Centre body of a waterproof car servo. Datum: middle of the servo's base, z up; axes on y = 0.

- Fits a 41 x 20.5 opening; covers join at z 2.9 and 23.4, each on a 1 mm high seal ring.
- Motor 15.5 x 17: x -10.8, face z 22, boss 5 x 0.8, face hole 1.6 at x -16.3. Its 4.4 pinion reaches z 24.7.
- Pins: 2 mm at x -1.2 from z 20.7; 1.5 mm at x -10.8 from z 26.2.
- A 16 mm wheel turns on the first from z 23.2 to 24.4. A gear on the second rests at z 27.7, hollow below to radius 3.7; its 15.7 mm wheel starts at z 24.8.
- Bush 10 x 2.5: x 10, z 20.5, 44 N.
- Potentiometer 11 square, 4.5 high, x 10, under z 19.5, with a collar 4.4 x 0.8 on top; screw 1.7 at x 2.5.
- Board 30.7 x 17, x -14.7 to 16, z 4.2 to 5; its two corners at the output end are cut back 1.1 in x and 3.3 in y.
- Screws 1.7 at (±17.3, ±7.55).
- Lead grommet, output end, 5.8 wide, to z 5.6.
- 100,000 a year.

Motor, pins and bush must keep their centres when wet, so one moulding seats them all. PBT-GF30 is stiff and takes up little water. Injection moulding suits 100,000 a year, with 0.55° draft so that the deep motor room releases.

A deck from z 22 to 23 divides gears from electronics. The motor's boss centres in it, and a 1.5 mm pip enters the face hole to take the torque. Ribs cradle the can.

The 1.5 mm pin stands directly above the motor's pinion, so a hood of radius 3.4 bridges the pinion and carries the pin in a 1.5 mm deep socket. The hood is open on the side where the 16 mm wheel meshes. The 2 mm pin has a 2.5 mm deep socket in a boss.

Ribs key the potentiometer, and four more lie against the board. The outer walls are 1.25 mm. At the lower joint a low rim stands outside the seal ring; at the upper one a step holds the ring from inside.

The model, in build123d:

```python
"""Middle case."""

import math
from build123d import *

LENGTH = 40.4
WIDTH = 20
END_R, CORNER_R, EDGE_R, STEP_R = 60, 2, 0.5, 0.2  # bowed end walls, upright corners, top corners of the notch, edge of the pip
LOWER_SEAM = 2.9
UPPER_SEAM = 23.4
SEAM_BREAK = 0.12
DRAFT = 0.55
END_LEAN = (1.4, 0.3)
WALL = 1
TOP_WALL = 1.1
MIDDLE_WALL = 1.25
ROOF = 1.1
LIP_H, LIP_T, LIP_PLAY, LEAD_IN = 1.2, 0.9, 0.06, 0.2
GLAND_DEEP = 0.75
GLAND_WIDE = 0.56
RIM = 0.5  # the low rib outside each gland
DECK_Z, DECK_TOP = 22, 23
SCREW_AT = (17.3, 7.55)
SCREW_HOLE_D = 1.85
PILOT_D = 1.35
MIDDLE_POST_R = 2.1
DECK_PAD_R = 1.8
SCREW_STEP_Z = 21.6
NOTCH_W, NOTCH_TOP = 5.8, 5.6  # for the grommet, low enough for the servo to tilt into a 41 x 20.5 opening in a 2 mm plate
CRADLE_Z, CRADLE_X, LEDGE_T = 14, -5.6, 1.25  # ribs round the motor and above the board
HOOD_R, HOOD_ROOM_Z, HOOD_Z, HOOD_BOSS_R, HOOD_TOP = 3.4, 25, 25.9, 1.7, 27.7  # over the motor pinion
BOSS_WEB_W = 2.5  # joins the centre pin's boss to that of the potentiometer's screw
PIN_GRIP = 0.01
SHIFT = 0.4
MOTOR_PINION, WHEEL_1 = (0.3, 12, SHIFT, 0.03), (0.3, 52, -SHIFT, 0.02)
PINION_3, OUTPUT_WHEEL = (0.4, 14, SHIFT, 0.015), (0.4, 42, -SHIFT, 0.04)
OUTPUT_X = 10
CENTRE_X = OUTPUT_X - PINION_3[0] * (PINION_3[1] + OUTPUT_WHEEL[1]) / 2
MOTOR_X = CENTRE_X - WHEEL_1[0] * (MOTOR_PINION[1] + WHEEL_1[1]) / 2
GEAR_1_Z = 23.2
WHEEL_1_ROOM = 8.2
CENTRE_PIN, CENTRE_PIN_Z = (2, 14), 20.7  # diameter x length
GEAR_2_PIN, GEAR_2_PIN_Z = (1.5, 8), 26.2
RUN_PLAY = 0.03
MOULDED_PLAY = 0.12
BREAK = 0.15
BUSH_D = 10
BUSH_H = 2.5
LOWER_BUSH_Z = DECK_TOP - BUSH_H
SEAT_R = 6.1
MOTOR_D = 15.5
MOTOR_L = 17
MOTOR_BOSS = (5, 0.8)
PIP = (1.5, 0.7)
PIP_X = -5.5
POT_W, POT_H, POT_Z, POT_COLLAR = 11, 4.5, LOWER_BUSH_Z - WALL, (4.4, 0.8)
POT_SCREW_X = 2.5
POT_BOSS_R = 1.85
POT_RIB = (7, 17)
POT_DRAW = 0.12
BOARD_T = 0.8
BOARD_Z = DECK_Z - MOTOR_L - BOARD_T
ON_BASE = (Align.CENTER, Align.CENTER, Align.MIN)
SCREWS = [(i * SCREW_AT[0], j * SCREW_AT[1]) for i in (-1, 1) for j in (-1, 1)]
LIP_INSET = TOP_WALL + LIP_PLAY
STEP_INSET = RIM + GLAND_WIDE


def level(z):
    return Plane.XY.offset(z)


def bowed(length, width, end_r, corner_r, z):
    """A rectangle with bowed ends and round corners."""
    x = length / 2 - end_r + math.sqrt(end_r**2 - (width / 2) ** 2)
    with BuildSketch(level(z)) as outline:
        with BuildLine():
            for s in (1, -1):
                ThreePointArc((s * x, -s * width / 2), (s * length / 2, 0), (s * x, s * width / 2))
                Line((s * x, s * width / 2), (-s * x, s * width / 2))
        make_face()
        fillet(outline.vertices(), corner_r)
    return outline.sketch


def plan(z, inset=0, lean=0):
    """The case's outline at height z, set in all round by inset, and at the ends by the share lean of END_LEAN."""
    near, far = (lean * end for end in END_LEAN)
    return bowed(LENGTH - 2 * inset - near - far, WIDTH - 2 * inset, END_R - inset, max(CORNER_R - inset, 0.4), z).translate(((near - far) / 2, 0, 0))


def corners(z, corner, radius):
    """The four corners of the case beyond a point, each rounded on its inner side."""
    size = 8
    with BuildSketch(level(z)) as outline:
        with GridLocations(2 * corner[0] + size, 2 * corner[1] + size, 2, 2):
            RectangleRounded(size, size, radius)
    return outline.sketch


def room(z, inset, post_r, lean=0):
    """The inside of the case, between the four screw posts."""
    with BuildSketch(level(z)) as outline:
        add(plan(0, inset, lean))
        add(corners(0, (SCREW_AT[0] - post_r, SCREW_AT[1] - post_r), post_r), mode=Mode.SUBTRACT)
    return outline.sketch


def disc(z, x, r, y=0):
    with BuildSketch(level(z)) as outline:
        with Locations((x, y)):
            Circle(r)
    return outline.sketch


def strips(z, length, width, places):
    with BuildSketch(level(z)) as outline:
        with Locations(*places):
            Rectangle(length, width)
    return outline.sketch


def section(*points):
    """Half of a round piece as (radius, height), to revolve about z."""
    with BuildSketch(Plane.XZ) as outline:
        Polygon(*points, align=None)
    return outline.sketch


def plateau(outline, height, draft):
    """A drafted step with a rounded outer edge."""
    with BuildPart() as step:
        extrude(outline, height, taper=draft)
        fillet(step.edges().group_by(Axis.Z)[-1 if height > 0 else 0], STEP_R)
    return step.part


def bore(x, y, mouth, end, d, lead=LEAD_IN):
    """A hole from height mouth to height end, with a lead-in at its mouth."""
    way = math.copysign(1, end - mouth)
    with BuildPart() as hole:
        revolve(section((0, mouth), (d / 2 + lead, mouth), (d / 2, mouth + way * lead), (d / 2, end), (0, end)), Axis.Z)
    return hole.part.translate((x, y, 0))


def middle_skin():
    with BuildPart() as skin:
        extrude(plan(LOWER_SEAM + SEAM_BREAK), UPPER_SEAM - LOWER_SEAM - SEAM_BREAK, taper=DRAFT)
        extrude(plan(LOWER_SEAM + SEAM_BREAK), -SEAM_BREAK, taper=45)
    return skin.part


def wheel_1_room():
    with BuildPart() as space:
        extrude(disc(HOOD_TOP, CENTRE_X, WHEEL_1_ROOM), DECK_TOP - HOOD_TOP, taper=DRAFT)
    return space.part


def notch(grow=0):
    """End view of the grommet's notch."""
    half, top = NOTCH_W / 2 + grow, NOTCH_TOP + grow
    with BuildSketch(Plane.YZ.offset(LENGTH / 2 - 2 * WALL)) as outline:
        Polygon((-half - 0.1, LOWER_SEAM), (half + 0.1, LOWER_SEAM), (half, top), (-half, top), align=None)
        fillet(outline.vertices().group_by(Axis.Y)[-1], EDGE_R)
    return outline.sketch


motor_r, board_top = MOTOR_D / 2 + MOULDED_PLAY / 2, BOARD_Z + BOARD_T
draft = (DECK_Z - LOWER_SEAM) * math.tan(math.radians(DRAFT))
with BuildPart() as case:
    add(middle_skin())
    # Deck: a low step carries the seam's ring, and between the screws a lip pilots the top case
    extrude(plan(UPPER_SEAM, LIP_INSET), LIP_H)
    chamfer(case.edges().group_by(Axis.Z)[-1], BREAK)
    extrude(plan(UPPER_SEAM, STEP_INSET), GLAND_DEEP)
    extrude(corners(UPPER_SEAM + GLAND_DEEP, [at - DECK_PAD_R for at in SCREW_AT], DECK_PAD_R), LIP_H, mode=Mode.SUBTRACT)
    extrude(room(DECK_TOP, LIP_INSET + LIP_T, DECK_PAD_R), HOOD_Z - DECK_TOP, mode=Mode.SUBTRACT)
    # Hood over the motor pinion, open toward gear 1; it carries the pin of gear 2
    extrude(disc(DECK_TOP, MOTOR_X, HOOD_R), HOOD_Z - DECK_TOP, taper=1)
    extrude(disc(HOOD_Z, MOTOR_X, HOOD_BOSS_R), HOOD_TOP - HOOD_Z, taper=1)
    add(wheel_1_room(), mode=Mode.SUBTRACT)
    extrude(disc(DECK_TOP, CENTRE_X, CENTRE_PIN[0] / 2 + WALL), GEAR_1_Z - DECK_TOP)
    # Room for motor and board, with the gland of the lower seam
    with BuildPart(mode=Mode.SUBTRACT):
        loft([room(LOWER_SEAM, MIDDLE_WALL, MIDDLE_POST_R), room(DECK_Z, MIDDLE_WALL + draft, MIDDLE_POST_R + draft)], ruled=True)
        extrude(disc(LOWER_SEAM, MOTOR_X, motor_r + draft), DECK_Z - LOWER_SEAM, taper=DRAFT)
        extrude(plan(LOWER_SEAM, RIM), GLAND_DEEP, taper=2 * DRAFT)
        # Motor cradle
        with BuildSketch(level(DECK_Z)) as cradle:
            with Locations((MOTOR_X, 0)):
                Circle(motor_r + ROOF)
            split(bisect_by=Plane.YZ.offset(CRADLE_X))
            with Locations((CRADLE_X, 0)):
                Rectangle(ROOF, WIDTH)
            with Locations((MOTOR_X, 0)):
                Circle(motor_r, mode=Mode.SUBTRACT)
        extrude(amount=CRADLE_Z - DECK_Z, taper=DRAFT, mode=Mode.SUBTRACT)
        # Ribs that the board lies against
        ledges = [(x, s * (motor_r + WALL)) for x in (MOTOR_X, OUTPUT_X) for s in (-1, 1)]
        extrude(strips(DECK_Z, LEDGE_T, 2 * WALL, ledges), board_top - DECK_Z, taper=DRAFT, mode=Mode.SUBTRACT)
        # Bush seat, pin boss, the potentiometer's ribs and screw boss, and the web between the two bosses
        extrude(disc(DECK_Z, OUTPUT_X, SEAT_R), POT_Z - DECK_Z, taper=1, mode=Mode.SUBTRACT)
        extrude(disc(DECK_Z, CENTRE_X, CENTRE_X - MOTOR_X - motor_r), CENTRE_PIN_Z - WALL - DECK_Z, taper=1, mode=Mode.SUBTRACT)
        keys = [(OUTPUT_X, s * (POT_W + MOULDED_PLAY + WALL) / 2) for s in (-1, 1)]
        extrude(strips(DECK_Z, POT_RIB[0], WALL, keys), POT_RIB[1] - DECK_Z, taper=DRAFT, mode=Mode.SUBTRACT)
        extrude(disc(DECK_Z, POT_SCREW_X, POT_BOSS_R), POT_Z - POT_H + POT_DRAW - DECK_Z, taper=DRAFT, mode=Mode.SUBTRACT)
        web = strips(DECK_Z, POT_SCREW_X - CENTRE_X, BOSS_WEB_W, [((CENTRE_X + POT_SCREW_X) / 2, 0)])
        extrude(web, CENTRE_PIN_Z - WALL - DECK_Z, taper=1, mode=Mode.SUBTRACT)
    extrude(notch(), 3 * WALL, mode=Mode.SUBTRACT)
    # Pip that clocks the motor
    add(plateau(disc(DECK_Z, MOTOR_X + PIP_X, PIP[0] / 2), -PIP[1], 0))
    # Holes
    add(bore(MOTOR_X, 0, DECK_Z, HOOD_ROOM_Z, MOTOR_BOSS[0] + RUN_PLAY), mode=Mode.SUBTRACT)
    add(bore(MOTOR_X, 0, HOOD_TOP, GEAR_2_PIN_Z, GEAR_2_PIN[0] - PIN_GRIP, BREAK), mode=Mode.SUBTRACT)
    add(bore(CENTRE_X, 0, GEAR_1_Z, CENTRE_PIN_Z, CENTRE_PIN[0] - PIN_GRIP, BREAK), mode=Mode.SUBTRACT)
    add(bore(OUTPUT_X, 0, DECK_TOP, LOWER_BUSH_Z, BUSH_D), mode=Mode.SUBTRACT)
    add(bore(OUTPUT_X, 0, POT_Z, LOWER_BUSH_Z, POT_COLLAR[0] + MOULDED_PLAY), mode=Mode.SUBTRACT)
    add(bore(POT_SCREW_X, 0, POT_Z - POT_H + POT_DRAW, DECK_Z, PILOT_D), mode=Mode.SUBTRACT)
    for x, y in SCREWS:
        extrude(disc(SCREW_STEP_Z, x, SCREW_HOLE_D / 2, y), UPPER_SEAM + LIP_H - SCREW_STEP_Z, mode=Mode.SUBTRACT)
        with Locations((x, y, LOWER_SEAM)):
            Cone(SCREW_HOLE_D / 2 + draft, SCREW_HOLE_D / 2, SCREW_STEP_Z - LOWER_SEAM, align=ON_BASE, mode=Mode.SUBTRACT)

result = case.part
```
